The last reduction of a servo, 31 to 10, needs a pinion that turns on a fixed 1.4 mm pin in grease and pushes the output wheel with 131 N at stall; one goes into each of 3,000 servos a year. With height zero at the shim it stands on, the output wheel (31 teeth, module 0.3, 25 degrees, shift -0.35) lies 6.15 mm away between 0.05 and 2.65, a driving wheel 1.5 mm thick has to be fixed to the pinion with its underside at 2.85, and a fixed ceiling at 4.6 must leave 0.1 mm of end play. Beside it, up to 2.6, a 6 mm round hub turns at 5.4 mm from the axis.

With 131 N on teeth of module 0.3, only hard flanks will do: 16MnCr5, case-hardened.

Ten teeth would be undercut, so they are shifted +0.35, which also matches the wheel's -0.35. That gives 3.78 mm over the tips and 2.46 mm at the roots, with 0.52 mm of steel between root and bore.

The teeth are hobbed right through the 4.5 mm length. At one end they are turned down to 3.2 mm for 1.65 mm, and the driving wheel is pressed on this stub against the shoulder. The torque so passes through the teeth, and the hob needs no run-out groove. The stub stands 0.15 mm beyond the wheel, so it meets the ceiling first and the wheel never rubs.

The bore is 1.42 mm, 0.02 mm over the pin. It is drilled and reamed before hardening, which moves it by only about 0.002 mm, and lapped last. A 0.12 mm chamfer at the free end helps the teeth into mesh.

The part in build123d (millimetres):

```python
"""Third pinion, drawn upside down: z = 0 is the stub's end, under the ceiling, and the end that stands on the shim is at z = 4.5."""

from collections import namedtuple
from math import acos, cos, hypot, pi, radians, sin, sqrt, tan
from build123d import *

EDGE = 0.1  # edge break
OUTPUT_X = 6
MODULE = 0.3
PINION_BACKLASH, WHEEL_BACKLASH = 0.006, 0.024  # off the teeth; with the play on the pins, the output rocks 0.9 degrees
Gear = namedtuple("Gear", "teeth shift addendum pressure_angle backlash", defaults=(1, 20, PINION_BACKLASH))
LAST_PINION, OUTPUT_WHEEL = Gear(10, 0.35, 0.95, 25), Gear(31, -0.35, 1.05, 25, WHEEL_BACKLASH)


def centres(pinion, wheel):
    return MODULE * (pinion.teeth + wheel.teeth) / 2


def tip_d(gear):
    return MODULE * (gear.teeth + 2 * gear.addendum + 2 * gear.shift)


def root_d(gear):
    return MODULE * (gear.teeth - 2.5 + 2 * gear.shift)


CENTRE_X = OUTPUT_X - centres(LAST_PINION, OUTPUT_WHEEL)
Pin = namedtuple("Pin", "x d length")
CENTRE_PIN = Pin(CENTRE_X, 1.4, 9.2)
GEAR_PLAY, END_PLAY = 0.02, 0.1  # pinions on their pins before the wheels are pressed on, and along them
CENTRE_SHIM_T = 0.2
THIRD_STUB_D = 3.2
GEAR_CHAMFER, TOOTH_CHAMFER, ROOT_FILLET = 0.08, 0.12, 0.12  # lead-ins of stubs and of pinions' teeth; height of the round root
Z_DECK = 18.05
Z_CEILING = 24.55
THRUST_H = 0.1
Z_FIRST = Z_DECK + THRUST_H
FIRST_PINION_L = 1.6
Z_THIRD = Z_FIRST + FIRST_PINION_L + CENTRE_SHIM_T
THIRD_PINION_L = Z_CEILING - END_PLAY - Z_THIRD
THIRD_STUB_L = 1.65


def polar(r, angle):
    return (r * cos(angle), r * sin(angle))


def half_tooth(gear, r):
    """Half the angle that an involute tooth spans at radius r."""
    pressure, pitch_r = radians(gear.pressure_angle), MODULE * gear.teeth / 2
    roll = acos(min(1, base_r(gear) / r))
    thickness = MODULE * (pi / 2 + 2 * gear.shift * tan(pressure)) - gear.backlash
    return thickness / (2 * pitch_r) + tan(pressure) - pressure - tan(roll) + roll


def base_r(gear):
    return MODULE * gear.teeth / 2 * cos(radians(gear.pressure_angle))


def flank_foot(gear):
    """The radius at which the round root ends and the involute begins."""
    return max(base_r(gear), root_d(gear) / 2 + ROOT_FILLET)


def teeth_outline(gear, outside=None):
    """All teeth of a spur gear, the first on +x; each flank is two arcs through five points of its involute."""
    tip, step, base = (outside or tip_d(gear)) / 2, 2 * pi / gear.teeth, base_r(gear)
    first, last = (sqrt(r * r - base * base) for r in (flank_foot(gear), tip))
    radii = [hypot(base, first + (last - first) * share) for share in (0, 0.3, 0.55, 0.8, 1)]
    flanks = [[[polar(r, k * step + side * half_tooth(gear, r)) for r in radii] for side in (-1, 1)] for k in range(gear.teeth)]
    with BuildSketch() as outline:
        with BuildLine():
            for k, (left, right) in enumerate(flanks):
                for flank in (left, right):
                    ThreePointArc(*flank[:3])
                    ThreePointArc(*flank[2:])
                ThreePointArc(left[-1], polar(tip, k * step), right[-1])
                ThreePointArc(right[0], polar(root_d(gear) / 2, (k + 0.5) * step), flanks[(k + 1) % gear.teeth][0][0])
        make_face()
    return outline.sketch


def tooth_gaps(gear):
    """What the hob takes out of a blank."""
    teeth = teeth_outline(gear, tip_d(gear) + EDGE / 2)
    with BuildSketch() as gaps:
        Circle(tip_d(gear))
        add(teeth, mode=Mode.SUBTRACT)
    return gaps.sketch


def toothed_end(gear, length):
    """The end of a pinion's half section, chamfered so that its wheel slides into mesh."""
    return [(tip_d(gear) / 2, length - TOOTH_CHAMFER), (tip_d(gear) / 2 - TOOTH_CHAMFER, length)]


def pinion_profile(gear, length, stub_d, stub_l):
    """Half section of a pinion's blank, (radius, height), from the stub's end at z = 0."""
    return [(stub_d / 2 - GEAR_CHAMFER, 0), (stub_d / 2, GEAR_CHAMFER), (stub_d / 2, stub_l), (tip_d(gear) / 2, stub_l), *toothed_end(gear, length)]


def pinion(gear, length, stub_d, stub_l, bore):
    with BuildPart() as part:
        with BuildSketch(Plane.XZ):
            Polygon((bore / 2, 0), *pinion_profile(gear, length, stub_d, stub_l), (bore / 2, length), align=None)
        revolve(axis=Axis.Z)
        extrude(tooth_gaps(gear), length, mode=Mode.SUBTRACT)
    return part.part


THIRD_PINION = (LAST_PINION, THIRD_PINION_L, THIRD_STUB_D, THIRD_STUB_L, CENTRE_PIN.d + GEAR_PLAY)

result = pinion(*THIRD_PINION)
```
